- Holds the seam camera of a welding robot, which must look a set distance ahead of the wire.
- Datum: the centre of a round mounting face, 84 in diameter, with two M6 threads at ±18.
- Camera: 60 × 70 × 90, 0.95 kg. Its middle is 68 out from the datum face, with its 90 mm length turned 21 degrees from the face's normal, toward the line of the two threads.
- Camera fixing: two M6 threads in one 70 × 90 side, one at the middle and one 25 further out along the length.
- The 21 degrees must stay put.
- Spatter, heat from the arc, quick wrist moves.
- 20 a year.

The camera is fixed by one side only, so an angle bracket will do: a foot on the mounting face and a wall beside the camera. I laser-cut it from 4 mm S235, fold it once and paint it.

The wall is 56 wide and 108 high, with its inner face 30 from the centre, flat against the camera's side. The foot has two 6.6 mm holes for the mounting face.

The camera's middle screw sits in a round hole and fixes its place. The outer screw has a slot along the camera's length, 3 mm each way, which takes up any error in the distance between the threads. The slot's sides hold the angle: 0.3 mm of play at each screw leaves (0.3 + 0.3) / 25, or 1.4 degrees each way. That is too little to aim the camera afresh, so a larger error must be calibrated out.

Turned by 21 degrees, the camera's lowest corner is 68 − 54.5 = 13.5 above the mounting face. The foot and an M6 head take 10, so it clears them.

The camera's weight bends the wall at the fold by 9.3 × 68 = 630 N mm, which is 4 MPa. This leaves plenty for quick moves.

The model, in CadQuery:

```python
"""Sensor bracket."""

import math

import cadquery as cq

CLEAR = {3: 3.4, 4: 4.5, 5: 5.5, 6: 6.6, 8: 9, 10: 11, 12: 13.5, 16: 17.5, 20: 22}  # ISO 273 clearance holes

BARREL_SCREWS = [(0, -18), (0, 18)]
SENSOR_TOE = 21
SENSOR_PIVOT, SENSOR_SCREWS, SENSOR_BRACKET_T = 68, [(0, 0), (0, 25)], 4
SENSOR = (60, 70, 90)


def toed(y, z):
    """Turns a point on the sensor's side about the pivot."""
    toe = math.radians(SENSOR_TOE)
    return y * math.cos(toe) - z * math.sin(toe), y * math.sin(toe) + z * math.cos(toe)


thick = SENSOR_BRACKET_T
side = -SENSOR[0] / 2 - thick
top = SENSOR_PIVOT + 40
pivot, clamp = [toed(y, z) for y, z in SENSOR_SCREWS]
travel = 3

bracket = (
    cq.Workplane("XZ")
    .polyline([(side, top), (side, 0), (20, 0), (20, thick), (side + thick, thick), (side + thick, top)])
    .close()
    .extrude(28, both=True)
    .edges(cq.selectors.NearestToPointSelector((side, 0, 0)))
    .fillet(2 * thick)
    .edges(cq.selectors.NearestToPointSelector((side + thick, 0, thick)))
    .fillet(thick)
)

barrel_holes = cq.Workplane("XY").pushPoints(BARREL_SCREWS).circle(CLEAR[6] / 2).extrude(thick)

sensor_plane = cq.Workplane("YZ", origin=(side, 0, SENSOR_PIVOT))
pivot_hole = sensor_plane.pushPoints([pivot]).circle(CLEAR[6] / 2).extrude(thick)
clamp_slot = (
    cq.Workplane("YZ", origin=(side, 0, SENSOR_PIVOT))
    .pushPoints([clamp])
    .slot2D(2 * travel + CLEAR[6], CLEAR[6], 90 + SENSOR_TOE)
    .extrude(thick)
)

result = bracket.cut(barrel_holes).cut(pivot_hole).cut(clamp_slot)
```
